The preload of a turbopump's lower ball bearing is set by shifting a stack of fixed magnet rings along a post, at 156 N per millimetre, and this part does the shifting. It runs on the post's M18 × 1 aluminium thread, pushes down on a samarium-cobalt ring of 22 × 16 against a 200 N spring, and moves up to 0.5 either way from its middle setting. Taking that ring's upper face as zero, a spinning rotor surrounds the part with a bore of Ø23 up to 0.25 and Ø24 up to 2.25, where the rotor's top face has balance holes that start at Ø36 and must stay in reach; fixed arms 5 wide cross at 10.25 from a Ø20 hub, and a tool comes down between them. It works in high vacuum without grease, and 1,500 are needed a year.

The part has to press inside the rotor yet be turned from above it, which gives two diameters. A Ø22 nose, 4.5 long, covers the magnet's outer edge and clears the rotor's narrowest bore by 0.5 mm. Above it a Ø32 flange, 3 thick, stays 2.25 − 0.5 = 1.75 over the rotor at its lowest setting and leaves the balance holes open.

Six Ø5 notches in the flange's edge lie well outside the Ø20 hub, where a tool can reach them between the arms. One notch is a sixth of a turn, or 0.17 mm, and changes the preload by 156 ÷ 6 = 26 N; finer settings lie between.

It is turned from 303 stainless. A magnetic steel against the rings would draw their field aside, and an aluminium nut could seize on an aluminium thread without grease. The spring's 200 N keeps the thread loaded, so there is no locking screw.

The part in OpenSCAD (millimetres):

```openscad
// Adjuster nut.

$fn = 96;

eps = 0.01;

post_thread = [18, 1];
inner_magnet = [16, 22];
adjuster_d = 32;
adjuster_h = 7.5;
adjuster_nose = 4.5;
notches = 6;
notch_d = 5;
adjuster_out = [
    [inner_magnet[1], 0],
    [inner_magnet[1], adjuster_nose],
    [adjuster_d, adjuster_nose],
    [adjuster_d, adjuster_h]
];

// Revolves an outline of [diameter, z] points into a solid.
module turned(outside) {
    outline = concat(
        [[0, outside[0][1]]],
        outside,
        [[0, outside[len(outside) - 1][1]]]
    );
    rotate_extrude()
        polygon([for (p = outline) [p[0] / 2, p[1]]]);
}

module through_hole(d) {
    translate([0, 0, -eps])
        cylinder(d = d, h = adjuster_h + 2 * eps);
}

difference() {
    turned(adjuster_out);
    through_hole(post_thread[0]);
    for (i = [0 : notches - 1])
        rotate([0, 0, i * 360 / notches])
            translate([adjuster_d / 2, 0, 0])
                through_hole(notch_d);
}
```
